- Sits behind the doorway of a control cabinet's right wall. It carries the door's hinge pins and the seal, and gives the latch something to catch.
- Datum: the doorway's lower hinge-side corner, on the wall's outside face. The wall is 1.5 mm thick.
- Doorway: 774 wide, 999 high; the top corner away from the hinge is cut at 45° by 286.5 mm.
- Hinge axis: upright, 12 mm in from the hinge edge and 9 mm behind the outside face. Pins Ø4.
- Door: 12 kg, 3 mm clear all round. Its folded edges end 16 mm behind the outside face and press on an 11 mm foam strip.
- Latch cam: pivots 712 mm from the hinge edge, 402 mm up, and reaches 52 mm. Its catching face is 25.5 mm deep.
- Keeps out fingers and falling dirt. 200 a year.

One folded pan can hold the pins, seal and latch in fixed relation, which separate brackets on a thin wall would not. It is 1.5 mm DC01, laser cut and bent, then welded to the wall.

- Its edges stand 3 mm outside the doorway and are 24 mm deep, so they land on the wall's inner face.
- The floor's front face lies 24 mm deep. The foam has 8 mm left there, a squeeze of 27%.
- The floor is a rim 26 mm wide. It backs the foam, and the latch cam overlaps it by 13 mm.
- The upper and lower edges have 4.2 mm holes for the hinge pins. The door's weight puts only about 45 N sideways on each.
- Round reliefs at the five corners keep the bends from tearing.
- Polyurethane sealant fills all five corners after painting, before foam and door go in. The folded edges leave a slot at each corner, up to 4.2 mm wide and 24 mm long, outside the foam, and unfilled, the lower two would let what falls down the gaps beside the door drop into the cabinet. The sealant is wiped flush with the floor, so that the foam lies flat.

The part in CadQuery (millimetres):

```python
"""Right door frame.

x runs across the doorway from its hinge edge, y up, and the cabinet's inside lies toward -z.
The brief's datum, the doorway's lower hinge-side corner, is at (243, 193, 0).
"""

import math
import cadquery as cq

DECK_Z = 170
CAB_FRONT = -310
CAB_REAR = 1040
CAB_TOP = 1215
DESK = 300
SKIN_T = 1.5
DOOR_FRONT = 243
DOOR_MARGIN = 23
DOOR_GAP = 3
DOOR_PIVOT = 9
DOOR_FRAME_DEPTH = 24
DOOR_FRAME_RIM = 23
DOOR_PIN_D = 4


def inset(corners, by):
    """A counter-clockwise outline with each edge moved inward; by is one size, or one for each edge."""
    by = by if isinstance(by, list) else [by] * len(corners)
    ways = [(cq.Vector(b) - cq.Vector(a)).normalized() for a, b in zip(corners, corners[1:] + corners[:1])]
    out = []
    for k, corner in enumerate(corners):
        a, b = ways[k - 1], ways[k]
        turn = a.x * b.y - a.y * b.x
        out.append((corner[0] + (b.x * by[k - 1] - a.x * by[k]) / turn, corner[1] + (b.y * by[k - 1] - a.y * by[k]) / turn))
    return out


def pan(corners, depth, t, z=0):
    """A sheet pan in the open part: its outside lies at z, and every edge is folded toward +z, with a round relief at each corner."""
    bend, relief = 2.25 * t, 0.75 * t
    floor = inset(corners, bend)
    body = (
        cq.Workplane("XY", origin=(0, 0, z))
        .polyline(floor).close().extrude(t)
        .pushPoints(floor).circle(relief).cutBlind(t)
    )
    for a, b in zip(floor, floor[1:] + floor[:1]):
        run = (cq.Vector(b) - cq.Vector(a)).normalized()
        out = cq.Vector(run.y, -run.x, 0)
        across = cq.Plane(origin=cq.Vector(a[0], a[1], z) + run * relief, xDir=out, normal=run * -1)
        flange = (
            cq.Workplane(across)
            .moveTo(-t, 0)
            .lineTo(0, 0)
            .tangentArcPoint((bend, bend), relative=False)
            .lineTo(bend, depth)
            .lineTo(bend - t, depth)
            .lineTo(bend - t, bend)
            .tangentArcPoint((0, t), relative=False)
            .lineTo(-t, t)
            .close()
            .extrude(-(math.dist(a, b) - 2 * relief))
        )
        body = body.union(flange)
    return body


CABINET = [(CAB_FRONT, DECK_Z), (CAB_REAR, DECK_Z), (CAB_REAR, CAB_TOP - DESK), (CAB_REAR - DESK, CAB_TOP), (CAB_FRONT, CAB_TOP)]
DOORWAY = inset(CABINET, [DOOR_MARGIN] * 4 + [DOOR_FRONT - CAB_FRONT])
PIVOT_Y = DOOR_FRONT + DOOR_GAP + DOOR_PIVOT


def make_right_door_frame():
    """A pan behind the doorway that carries the pivots and the gasket, and that the latch catches behind"""
    back = -(DOOR_FRAME_DEPTH + SKIN_T)
    frame = pan(inset(DOORWAY, -DOOR_GAP), DOOR_FRAME_DEPTH, SKIN_T, back)  # its open corners are filled with sealant after painting
    opening = cq.Workplane("XY", origin=(0, 0, back)).polyline(inset(DOORWAY, DOOR_FRAME_RIM)).close().extrude(SKIN_T)
    # the door's axis, through the lower and upper rims
    pivots = cq.Workplane("XZ", origin=(PIVOT_Y, 0, -DOOR_PIVOT)).circle((DOOR_PIN_D + 0.2) / 2).extrude(-CAB_TOP)
    return frame.cut(opening).cut(pivots)


result = make_right_door_frame()
```
